This wheel rim joins a soft tyre to the drive hub of a small field rover.

Measured from the tyre's middle plane, z outward along the axle:
- The hub is a 12 mm hexagon, 6 mm long, that ends at z = -4. An M4 cap screw with a 9 mm washer holds the wheel from outside.
- Inboard of the hexagon the hub is 11.5 mm round.
- The tyre is glued on. Its feet need a 55 mm seat out to z = ±21, then a slope up to 62 mm diameter at z = ±24.5.
- The motor housing ends at z = -34.
- Torque 1.08 N m; 50 N radially, with 30 N sideways at the ground, 60 mm from the axle.
- Soil gets in from both sides and must not pack solid.

We need 3,000 a year.

Soil, a glued tyre and 3,000 pieces a year point to a moulded plastic rim. ABS is tough and takes chrome plating, which gives a hard skin that wipes clean.

The tyre's bed is lower than its lips, so two slides form it while the hollows draw along the axle. The drum is 52 mm wide with walls of about 2 mm. A 2.8 mm web joins it to the hub through ten spokes, and the windows between them let soil fall through.

The hexagon socket is 5 mm deep, 0.24 mm wider than the hub, with a lead-in. Less the lead-ins, some 10 mm² of each flat bears: stall torque presses it with about 1,080 / (6 x 1.7 mm x 10 mm²) = 11 MPa, low for ABS. A 3 mm floor lies between the hub's end and the washer and takes the screw's clamping. A round well from outside gives access to the screw.

CAD program (CadQuery, mm):

```python
"""Rim."""

import math

import cadquery as cq

BORE_DRAFT = 0.6
ROOT_R = 1
SEAT_R, LIP_R, RIM_HALF, RIM_WALL, BEAD_Z, LIP_Z = 27.5, 31, 26, 2, 21, 24.5
WEB_Z, WEB_T, SPOKES, SPOKE_W, WINDOW_R = 10, 2.8, 10, 3.4, (12.5, 22.5)
HUB_Z, HUB_T, HUB_R, HUB_WELL, HUB_DEPTH, HUB_HOLE = -4, 3, 9, 6.5, 5, 4.3
HEX_AF = 12


def turned(*outline):
    """An outline of (r, z) revolved about z."""
    return cq.Workplane("XZ").polyline(outline).close().revolve(360, (0, 0, 0), (0, 1, 0))


RIM_BED = [(LIP_R, -RIM_HALF), (LIP_R, -LIP_Z), (SEAT_R, -BEAD_Z), (SEAT_R, BEAD_Z), (LIP_R, LIP_Z), (LIP_R, RIM_HALF)]


def rim_dish():
    """The hollow on the outer side, with the well for the wheel screw."""
    bore, face, floor = SEAT_R - RIM_WALL, WEB_Z + WEB_T, HUB_Z + HUB_T
    dish = turned((0, RIM_HALF), (0, floor), (HUB_WELL - 0.3, floor), (HUB_WELL, face), (bore - 0.2, face), (bore, BEAD_Z + 1.5),
                  (bore + 1.5, BEAD_Z + 2.5), (bore + 2, RIM_HALF - 1.5), (LIP_R - 2, RIM_HALF))
    return (
        dish.edges("%CIRCLE")
        .filter(lambda e: e.Center().z < face + 0.1 and abs(e.radius() - HUB_WELL) > 0.1)
        .fillet(ROOT_R)
    )


def rim_back():
    """The hollow on the inner side, with the hexagon socket and the windows between the spokes."""
    bore, mouth = SEAT_R - RIM_WALL, HUB_Z - HUB_DEPTH
    back = turned((0, -RIM_HALF), (LIP_R - 2, -RIM_HALF), (bore + 0.2, -BEAD_Z - 1), (bore - 0.4, WEB_Z), (HUB_R, WEB_Z), (HUB_R - 0.4, mouth), (0, mouth))
    back = back.edges(">Z").fillet(ROOT_R)
    socket = (
        cq.Workplane("XY", origin=(0, 0, mouth))
        .polygon(6, (HEX_AF + 0.24) / math.cos(math.pi / 6))
        .extrude(HUB_DEPTH, taper=BORE_DRAFT)
    )
    lead_in = cq.Workplane(obj=cq.Solid.makeCone(7.2, 6, 1, pnt=cq.Vector(0, 0, mouth)))
    hole = cq.Workplane("XY", origin=(0, 0, HUB_Z)).circle(HUB_HOLE / 2).extrude(HUB_T)
    windows = (
        cq.Sketch()
        .circle(WINDOW_R[1])
        .circle(WINDOW_R[0], mode="s")
        .parray(WINDOW_R[1], 0, 360, SPOKES)
        .rect(2 * WINDOW_R[0], SPOKE_W, mode="s")
        .reset()
        .vertices()
        .fillet(1.5)
        .reset()
    )
    openings = cq.Workplane("XY", origin=(0, 0, WEB_Z)).placeSketch(windows).extrude(WEB_T, taper=3)
    return back.union(socket).union(lead_in).union(hole).union(openings)


result = turned((0, -RIM_HALF), *RIM_BED, (0, RIM_HALF)).cut(rim_dish()).cut(rim_back())
```
